The current transformer in a 600 V clamp meter needs a former for its winding.
- It slides onto a steel leg, 10.5 x 4.8 mm in section, of which 33.8 mm is free between a jaw's wall and the joint to the next core.
- Winding: 2,000 turns of 0.22 mm enamelled wire, machine wound in layers.
- Both ends of the winding leave at one corner, where they are spliced to thicker leads.
- Afterwards a nylon jacket, about 0.9 mm thick, is moulded over the winding and both ends. Its mould needs something to shut on.
- With the jacket on, the coil has 23.4 mm of room along the leg's 10.5 mm side and 17.7 mm along the other.
- The core may be live, so the winding must be insulated from it.
- At 600 A the copper warms by about 20 K in a minute.
- 100,000 a year.

The jacket comes later as hot nylon and should fuse to the former, so the bobbin is nylon too: PA6-GF30 V0, injection moulded. The glass stiffens its thin flanges against the wire.

- The flanges are 20.9 × 15.2 mm, which leaves room for the jacket. They stand 29.4 mm apart and 4.2 mm above the tube.
- The copper takes 2,000 × 0.038 = 76 mm² of that 123 mm², or 62%. This only fits if wound in layers.
- The tube's wall is 0.8 to 0.9 mm and parts the winding from the core. Its bore is 10.9 × 5.2 mm at the ends and narrows toward the middle, so it slides on easily and centres itself.
- The tube runs 0.9 mm past each flange, and the jacket's mould shuts on these ends.
- Three corners of each flange follow the winding's curve. The fourth is nearly square and slotted, which makes room for the leads and splices.

CAD program (CadQuery, mm):

```python
"""Bobbin."""

import cadquery as cq

STACK = 10.5
LEG_H = 4.8
COIL_L = 29.4
TUBE = 1
FLANGE = 0.9
BUILD = 4.2
JACKET = 0.9
RIM, BOBBIN_L, FLANGE_R = TUBE + BUILD, COIL_L + 2 * (FLANGE + JACKET), FLANGE / 2
LEAD_R = 1
LEAD_SLOT = (1, 1.4)


def round_leg(by):
    """The section of the core's leg, grown by so much."""
    return cq.Sketch().rect(STACK + 2 * by, LEG_H + 2 * by).vertices().fillet(max(by, 0.3)).reset()


def coil_outline():
    """A flange."""
    return (
        cq.Sketch()
        .rect(STACK + 2 * RIM, LEG_H + 2 * RIM)
        .vertices("not (<X and <Y)")
        .fillet(RIM)
        .reset()
        .vertices("<X and <Y")
        .fillet(LEAD_R)
        .reset()
    )


# the lower half, from the end of the tube up to the middle
flange = (
    cq.Workplane("XY", origin=(0, 0, -COIL_L / 2 - FLANGE))
    .placeSketch(coil_outline())
    .extrude(FLANGE)
    .faces("<Z")
    .edges()
    .fillet(FLANGE_R)
)
end = cq.Workplane("XY", origin=(0, 0, -BOBBIN_L / 2))
tube = end.placeSketch(round_leg(TUBE)).extrude(BOBBIN_L / 2)
bore = end.placeSketch(round_leg(0.2)).extrude(BOBBIN_L / 2, taper=0.5)

# each lead is anchored in a slot
lead_slot = (
    cq.Workplane("XY")
    .box(LEAD_SLOT[1], LEAD_SLOT[0], BOBBIN_L, centered=(False, True, True))
    .rotate((0, 0, 0), (0, 0, 1), 45)
    .translate((-STACK / 2 - RIM, -LEG_H / 2 - RIM, 0))
)

# the edges where the tube meets both sides of the flange
x, y = STACK / 2 + TUBE + 0.1, LEG_H / 2 + TUBE + 0.1
roots = cq.selectors.BoxSelector(
    (-x, -y, -COIL_L / 2 - FLANGE - 0.1), (x, y, -COIL_L / 2 + 0.1), boundingbox=True
)

bobbin = (
    flange.union(tube)
    .edges(roots)
    .fillet(FLANGE_R)
    .cut(lead_slot)
    .cut(bore)
    .mirror("XY", union=True)
)

result = bobbin
```
